This is the fixed half of a hand-held eyelash curler, 500,000 a year: it has a thumb loop at the bottom, carries the pivot of a finger lever, guides a sliding jaw and holds a fixed plate, all within 110 mm of length. From the pivot, with z up the handle and x toward the lever's handle, the lever's pack is 3.2 mm thick and turns on a rivet with a 2 mm shank and a 1.4 mm tail; the jaw's two closed 2.8 mm eyes slide on axes at y = ±15.5 mm that pass through x = 0, z = 19 mm and lean 15° toward +x, and the plate's flat tabs are welded 0.6 mm in front of those axes, from 15.2 to 21.2 mm along them. The thumb presses with up to 15 N about 46 mm below the pivot, the plate takes 65 N, and the tool meets tears and alcohol wipes.

A thumb loop, a pivot and two round guides can all come from one wire, doubled back on itself. I take 2.5 mm cold-drawn 304, CNC bent and polished. It runs in the eyes with 0.3 mm of play, and below the cheeks, 40 mm above the thumb, two strands see 15 × 40 / (2 × 1.53 mm³) = 196 MPa.

At the pivot each strand is coined to a cheek 1.2 mm thick and 4.3 mm wide. The cheeks stand 3.5 mm apart, which gives the 3.2 mm pack its running play. One hole is 2.1 mm for the rivet's shank and the other 1.5 mm for its tail, so the shank's shoulder bears on the far cheek.

Above the cheeks the strands fork out to knees at z = 19 mm and go on as straight posts. Each post has a 6 mm flat seat for the plate. Coining spreads the seat to 3 mm, wider than the eyes, so the jaw goes on first. The welded plate ties the posts, which spares the thin cheeks.

The model, in FreeCAD:

```python
"""Frame. Origin at the pivot, shank along -z."""

import FreeCAD as App
import Part
from FreeCAD import Vector
from math import cos, radians, sin, tan

WIRE = 2.5
BEND_R = 5
HEEL_R = 5.5
LOOP_R = 11
THUMB_LOOP = (17, 19, 25)  # width, height of the shoulder, height of the neck
LOOP_Y = 1.3  # the strands lie side by side here
PIVOT_HOLE = 2.1
FRAME_SHANK = 57
TAPER_Z, TAPER_R = -9, 20  # the strands draw together below the cheeks
GAP_W = 3.5  # between the cheeks
CHEEK_T, CHEEK_W = 1.2, 4.3  # each strand is coined flat at the pivot, and keeps its area
CHEEK_FOOT, CHEEK_TOP, CHEEK_RAMP = -6.2, 2.6, 0.6
CHEEK_CORNER, CHEEK_EDGE = 1, 0.5
FORK_Z = 3.4
KNEE_Z = 19
POST_Y = 15.5
POST_LEAN = 15
POST_L = 22.4
TIP_CHAMFER = 0.3
SEAT_AT = 15.2  # along the post, from its knee
SEAT_L = 6
SEAT_X = 0.6  # the seat's floor, from the post's axis
SEAT_W = 3  # coining spreads the post a little, wider than the jaw's eye
TAIL_HOLE = 1.5


def way(angle):
    """The direction that leans so far from +z toward +x."""
    return Vector(sin(radians(angle)), 0, cos(radians(angle)))


KNEE = Vector(0, 0, KNEE_Z)
POST = way(POST_LEAN)
HEAD = App.Placement(KNEE + POST * SEAT_AT, App.Rotation(Vector(0, 1, 0), POST_LEAN))
STRAND_Y = (GAP_W + CHEEK_T) / 2


def loop(x, shank, out, width, shoulder, neck):
    """Corners and bend radii of a finger loop, which winds from the near strand over to the far one."""
    return [(Vector(x, -LOOP_Y, -shank), HEEL_R), (Vector(x + out * width, -LOOP_Y / 2, -shank), LOOP_R),
            (Vector(x + out * width, LOOP_Y / 2, shoulder - shank), LOOP_R), (Vector(x, LOOP_Y, neck - shank), BEND_R)]


def doubled(strand, middle=()):
    """A wire that runs down the near side, through the middle corners and up the far side; strand: (corner, y, bend radius)."""
    near = [(Vector(p.x, -y, p.z), r) for p, y, r in strand]
    far = [(Vector(p.x, y, p.z), r) for p, y, r in reversed(strand)]
    return [*near, *middle, *far]


FRAME_PATH = doubled([(KNEE + POST * POST_L, POST_Y, 0), (KNEE, POST_Y, BEND_R),
                      (Vector(0, 0, FORK_Z), STRAND_Y, BEND_R), (Vector(0, 0, TAPER_Z), STRAND_Y, TAPER_R)],
                     loop(0, FRAME_SHANK, -1, *THUMB_LOOP))


def bent_wire(path, diameter):
    """Round wire along straights, with an arc of its own radius at each corner."""
    centre = []
    here = path[0][0]
    for (before, _), (corner, radius), (after, _) in zip(path, path[1:], path[2:]):
        come, go = (corner - before).normalize(), (after - corner).normalize()
        half = come.getAngle(go) / 2
        reach = radius * tan(half)
        start, end = corner - come * reach, corner + go * reach
        middle = corner + (go - come).normalize() * (radius / cos(half) - radius)
        centre += [Part.makeLine(here, start), Part.Arc(start, middle, end).toShape()]
        here = end
    centre.append(Part.makeLine(here, path[-1][0]))
    profile = Part.Wire(Part.makeCircle(diameter / 2, path[0][0], path[1][0] - path[0][0]))
    return Part.Wire(centre).makePipeShell([profile], True, False)


def frame_wire():
    """The frame before it is coined."""
    wire = bent_wire(FRAME_PATH, WIRE)
    tips = [face for face in wire.Faces if isinstance(face.Surface, Part.Plane)]
    return wire.makeChamfer(TIP_CHAMFER, [edge for face in tips for edge in face.Edges])


inside, outside, foot, top = GAP_W / 2, GAP_W / 2 + CHEEK_T, CHEEK_FOOT - CHEEK_RAMP, CHEEK_TOP + CHEEK_RAMP
cheek = Part.makeBox(CHEEK_W, CHEEK_T, top - foot, Vector(-CHEEK_W / 2, -CHEEK_T / 2, foot))
corners = [edge for edge in cheek.Edges if edge.BoundBox.YLength > CHEEK_T / 2]
cheek = cheek.makeFillet(CHEEK_CORNER, corners)
rims = [edge for edge in cheek.Edges if edge.BoundBox.YLength < CHEEK_T / 2]
cheek = cheek.makeFillet(CHEEK_EDGE, rims)

# where the dies press each strand from both sides
dies = []
for outline in (
    [(0, foot), (inside, CHEEK_FOOT), (inside, 2 * FORK_Z), (0, 2 * FORK_Z)],
    [(outside + WIRE, foot - CHEEK_RAMP), (outside + WIRE, top + CHEEK_RAMP),
     (outside, CHEEK_TOP), (outside, CHEEK_FOOT)],
):
    points = [Vector(-WIRE, y, z) for y, z in outline]
    die = Part.Face(Part.makePolygon(points + points[:1])).extrude(Vector(2 * WIRE, 0, 0))
    dies += [die, die.mirror(Vector(0, 0, 0), Vector(0, 1, 0))]
frame = frame_wire().cut(dies)

for side, hole in ((-1, PIVOT_HOLE), (1, TAIL_HOLE)):
    pin = Part.makeCylinder(hole / 2, WIRE, Vector(0, side * STRAND_Y - WIRE / 2, 0), Vector(0, 1, 0))
    frame = frame.fuse(cheek.translated(Vector(0, side * STRAND_Y, 0))).removeSplitter().cut(pin)

# each post is coined to a seat for the plate
posts = [Vector(0, -POST_Y, 0), Vector(0, POST_Y, 0)]
frame = frame.cut([Part.makeCylinder(WIRE, SEAT_L, HEAD.Base + post, POST) for post in posts])
r, flat = WIRE / 2, (SEAT_W - WIRE) / 2
slot = Part.Wire([
    Part.makeLine(Vector(r, -flat, 0), Vector(r, flat, 0)),
    Part.Arc(Vector(r, flat, 0), Vector(0, SEAT_W / 2, 0), Vector(-r, flat, 0)).toShape(),
    Part.makeLine(Vector(-r, flat, 0), Vector(-r, -flat, 0)),
    Part.Arc(Vector(-r, -flat, 0), Vector(0, -SEAT_W / 2, 0), Vector(r, -flat, 0)).toShape(),
])
seat = Part.Face(slot).extrude(Vector(0, 0, SEAT_L))
seat = seat.cut(Part.makeBox(WIRE, 2 * SEAT_W, SEAT_L, Vector(SEAT_X, -SEAT_W, 0)))
seat.Placement = HEAD
frame = frame.fuse([seat.translated(post) for post in posts])

result = frame
Part.show(result)
```
